This part holds the front axle of a tracked robot out from the hull, under the track pulley. All distances run outward from the side plate's inner face. The plate is 8 mm thick, with a 62 mm bore and four M5 tapped holes on a 72 mm circle. The axle's journals put two 6907 bearings (35 x 55 x 10) at 2 to 12 mm and at 48 to 58 mm. A 40 x 55 x 7 shaft seal has to fit beyond the outer one. From 51 mm outward the pulley reaches back over the part with a 65 mm bore, and that bore's floor is at 68 mm. When a kerb hits, the outer bearing takes 4.5 kN and the inner one 2.1 kN the opposite way. Expect rain and grit. 120 a year.

The room is a ring between the 55 mm bearings and the pulley's 65 mm bore, so this is a thin turned sleeve of 6061, black anodised against the weather. At 62 mm outside, it clears the turning pulley by 1.5 mm all round, and it ends 1 mm short of the bore's floor.

A spigot fills the plate's bore and takes the side load, so the four screws see only tension, as they hold the 84 mm flange, 6 mm thick, against the plate when a knock tilts it.

The bore narrows to 51 mm between the bearings, which gives each outer ring a 2 mm shoulder. The outer seat runs on to the end and takes the seal as well.

Between flange and outer bearing the outside is waisted to 56 mm to save mass. There the kerb load gives 4.5 kN x 37 mm = 167 N m, and 167,000 / 5,380 mm³ = 31 MPa, so a 2.5 mm wall is enough.

The part in OpenSCAD (millimetres):

```openscad
// Bearing housing.

$fn = 180;

CLEAR_M5 = 5.5;
SLIP = 0.03;  // off the spigot, which slides into the plate's bore
PRESS = 0.01;
LEAD = 0.5;  // lead-in chamfer
HULL_X = 141;
PLATE_T = 8;
INNER_X = HULL_X - PLATE_T;
B6907 = [35, 55, 10];
GEAR_X = 118;
GEAR_HUB_L = 17;
JOURNAL_X = GEAR_X + GEAR_HUB_L;
COLLAR_X = 191;
HOUSING_D = 62;
HOUSING_END = 200;
HOUSING_WAIST_D = 56;
HOUSING_BORE = 51;
FLANGE_D = 84;
FLANGE_T = 6;
FLANGE_CIRCLE = 72;
eps = 0.01;

function toward(p, q, distance) = p + distance * (q - p) / norm(q - p);

// Half section of a turned piece, from [diameter, z] or [diameter, z, chamfer].
module section(points) {
    n = len(points);
    corners = [for (p = points) [p[0] / 2, p[1]]];
    polygon([
        for (k = [0 : n - 1])
            each len(points[k]) > 2
                ? [for (j = [k + n - 1, k + 1]) toward(corners[k], corners[j % n], points[k][2])]
                : [corners[k]]
    ]);
}

DIAGONALS = [45, 135, 225, 315];
HOUSING_WAIST = [PLATE_T + FLANGE_T + 2, COLLAR_X - B6907[2] - 3 - INNER_X];

// Bore and depth of a bearing's seat
seat = B6907[1] - PRESS;
w = B6907[2];

a = HOUSING_WAIST[0];
b = HOUSING_WAIST[1];
inner = JOURNAL_X + w - INNER_X;
outer = COLLAR_X - w - INNER_X;
end = HOUSING_END - INNER_X;
spigot = HOUSING_D - SLIP;

difference() {
    rotate_extrude()
        section([
            [seat, 0, LEAD],
            [spigot, 0, LEAD],
            [spigot, PLATE_T],
            [FLANGE_D, PLATE_T, LEAD],
            [FLANGE_D, PLATE_T + FLANGE_T, LEAD],
            [HOUSING_D, PLATE_T + FLANGE_T],
            [HOUSING_D, a],
            [HOUSING_WAIST_D, a],
            [HOUSING_WAIST_D, b],
            [HOUSING_D, b],
            [HOUSING_D, end, LEAD],
            [seat, end, LEAD],
            [seat, outer],
            [HOUSING_BORE, outer],
            [HOUSING_BORE, inner],
            [seat, inner]
        ]);

    for (angle = DIAGONALS)
        rotate([0, 0, angle])
            translate([FLANGE_CIRCLE / 2, 0, PLATE_T - eps])
                cylinder(d = CLEAR_M5, h = FLANGE_T + 2 * eps);
}
```
